- Closes the rear of a motor over its position sensors, and holds down the seal and clamp of its leads. Dusty indoor air, IP40.
- Datum: the seat in the housing, z = 0, shaft axis, z outward, leads leaving toward +x.
- Housing: a recess 2 mm deep, 81.8 mm square, its corners cut away by flutes with walls 26.4 mm from the axis and R9.6 at the root; M3 threads at (±34, ±17.5).
- On the +x side the housing's wall is open over 24 mm. There the cover must reach out to x = 42.5 and press a rubber seal down by 1.3 mm to z = 0. A lead clamp, x = 30.5 to 37.5, also ends at z = 0.
- Inside: a turning screw head reaches z = 4.2 on the axis; a connector reaches z = 1.4 at radius 31 mm.
- Behind: a panel at z = 21.
- 20,000 a year.

Most of the cover can be flat, but the shaft's screw and the connector stand above the seat. So I take a 2 mm plate with a shallow dome, die-cast in A380 and painted.

The plate follows the recess with 0.3 mm play all round and lies flush with the housing's rear face. The dome is 68 mm across at its foot and rises 5.5 mm above the plate. Inside it is 5.5 mm high, 1.3 mm above the turning screw, and about 32 mm in radius, which clears the connector. Its sides lean 10 degrees, so it leaves the die easily, and its 2 mm walls match the plate.

A tab 24 mm wide runs out to x = 42.5 and closes the open wall. The two screws on that side stand at y = ±17.5, either side of seal and clamp, so their pull goes where the squeeze is needed. The holes are 3.4 mm, and the screw heads just clear the dome's foot.

CAD program (FreeCAD, mm):

```python
"""Rear cover. A lid in the rear bell's rebate; between two of its screws it presses cable clamp and grommet shut."""

import math
import FreeCAD as App
import Part
from FreeCAD import Vector

frame = 86
flute_at, flute_r = 28.5, 7.5  # corner flutes, which clear the mounting screws
horn_r = 1.5  # edges beside the flutes
draft_out = 1
cast_r = 1
rear_length = 28.5
rebate_inset = 2.1
notch_w = 24  # for the grommet
small_hole_d = 3.4
cover_screw_at = (34, 17.5)
cover_t, cover_play = 2, 0.3
dome_d, dome_high, dome_r, dome_draft = 68, 5.5, 3, 10


def lean(length, angle):
    return length * math.tan(math.radians(angle))


def rounded_face(points, rounds=()):
    """A flat face through the points; rounds: (index of a point, radius)."""
    radii = dict(rounds)
    corners = []
    for k, p in enumerate(points):
        if k not in radii:
            corners.append((p,))
            continue
        u = (points[k - 1] - p).normalize()
        v = (points[(k + 1) % len(points)] - p).normalize()
        half = u.getAngle(v) / 2
        reach = radii[k] / math.tan(half)
        middle = p + (u + v).normalize() * (radii[k] / math.sin(half) - radii[k])
        corners.append((p + u * reach, middle, p + v * reach))
    edges = []
    for k, corner in enumerate(corners):
        edges.append(Part.LineSegment(corners[k - 1][-1], corner[0]).toShape())
        if len(corner) == 3:
            edges.append(Part.Arc(*corner).toShape())
    return Part.Face(Part.Wire(edges))


def frame_outline(inset=0, corner_r=horn_r):
    """The square with its four fluted corners."""
    side, flute = frame / 2 - inset, flute_at - inset
    points, rounds = [], []
    corner = [(side, flute), (flute, flute), (flute, side)]
    for _ in range(4):
        for (x, y), radius in zip(corner, (corner_r, flute_r + inset, corner_r)):
            rounds.append((len(points), radius))
            points.append(Vector(x, y, 0))
        corner = [(-y, x) for x, y in corner]
    return rounded_face(points, rounds)


def round_body(points, rounds=()):
    """A body of revolution through (r, z) points; rounds: (index of a point, radius)."""
    section = rounded_face([Vector(r, 0, z) for r, z in points], rounds)
    return section.revolve(Vector(0, 0, 0), Vector(0, 0, 1), 360)


cover_holes = [(x * cover_screw_at[0], y * cover_screw_at[1]) for x, y in ((1, 1), (-1, 1), (-1, -1), (1, -1))]

plate = frame_outline(rebate_inset + cover_play).extrude(Vector(0, 0, cover_t))
tongue = Part.makeBox(frame / 2 - lean(rear_length, draft_out), notch_w, cover_t, Vector(0, -notch_w / 2, 0))

top = cover_t + dome_high
toe = dome_d / 2 + cast_r
dome = round_body([(0, 0), (toe, 0), (toe, cover_t), (dome_d / 2, cover_t), (dome_d / 2 - lean(dome_high, dome_draft), top), (0, top)], [(3, cast_r), (4, dome_r)])
inside = dome_d / 2 - cover_t
hollow = round_body([(0, 0), (inside + lean(cover_t, dome_draft), 0), (inside - lean(dome_high - cover_t, dome_draft), dome_high), (0, dome_high)], [(2, dome_r - cover_t)])

cover = plate.multiFuse([tongue, dome]).removeSplitter()
cover = cover.cut(hollow)
for x, y in cover_holes:
    cover = cover.cut(Part.makeCylinder(small_hole_d / 2, cover_t + 2, Vector(x, y, -1)))

result = cover
Part.show(result)
```
